Two of these rods guide the pen carriage of a chart recorder, so we need 600 a year. Each spans two cast uprights whose inner faces are 296 mm apart and must be kept at that distance. The uprights have 5.00 mm bores right through, 18 mm deep at the left and 13 mm at the right; nothing may stand out beyond them.

The carriage, about 40 g with its pen, rests on top of the rods and slides nearly the whole span. Its slot will be cut to suit the rod. The front rod also takes a stop collar held by a set screw. An observer may lean on a rod with 20 N at mid-span, and it must not stay bent. The shelter is damp and the rods run without oil.

A plain bar with a shoulder at each end does both jobs: it guides the carriage and spaces the uprights. I take 6 mm stainless 303, a stock size, and turn only the ends, so the sliding surface stays as drawn.

With 20 N in the middle of 296 mm, the moment is 20 × 296 / 4 = 1480 N mm. On a 6 mm bar that gives 70 MPa, well below yield, and the rod springs by 0.9 mm. The carriage's own 0.4 N bends it by under 0.02 mm.

The ends are 4.97 mm, which leaves 0.03 mm in the bores, so the rods go in by hand when the second upright is offered up. They are 13 mm long and finish flush in the shallower bore. The length between the shoulders is 296 mm.

CAD program (FreeCAD, mm):

```python
"""Rod."""

import FreeCAD as App
import Part
from FreeCAD import Vector

LEFT_SEAT = -144
RIGHT_SEAT = 152
ROD_D = 6
ROD_END_D = 5
ROD_END_L = 13
CHAMFER = 0.3

length = RIGHT_SEAT - LEFT_SEAT + 2 * ROD_END_L

# a stepped outside, with every outer edge chamfered
ends = Part.makeCylinder((ROD_END_D - 0.03) / 2, length)
ends = ends.makeChamfer(
    CHAMFER, [e for e in ends.Edges if isinstance(e.Curve, Part.Circle)]
)
middle = Part.makeCylinder(
    ROD_D / 2, RIGHT_SEAT - LEFT_SEAT, Vector(0, 0, ROD_END_L)
)
middle = middle.makeChamfer(
    CHAMFER, [e for e in middle.Edges if isinstance(e.Curve, Part.Circle)]
)

result = middle.fuse(ends)
Part.show(result)
```
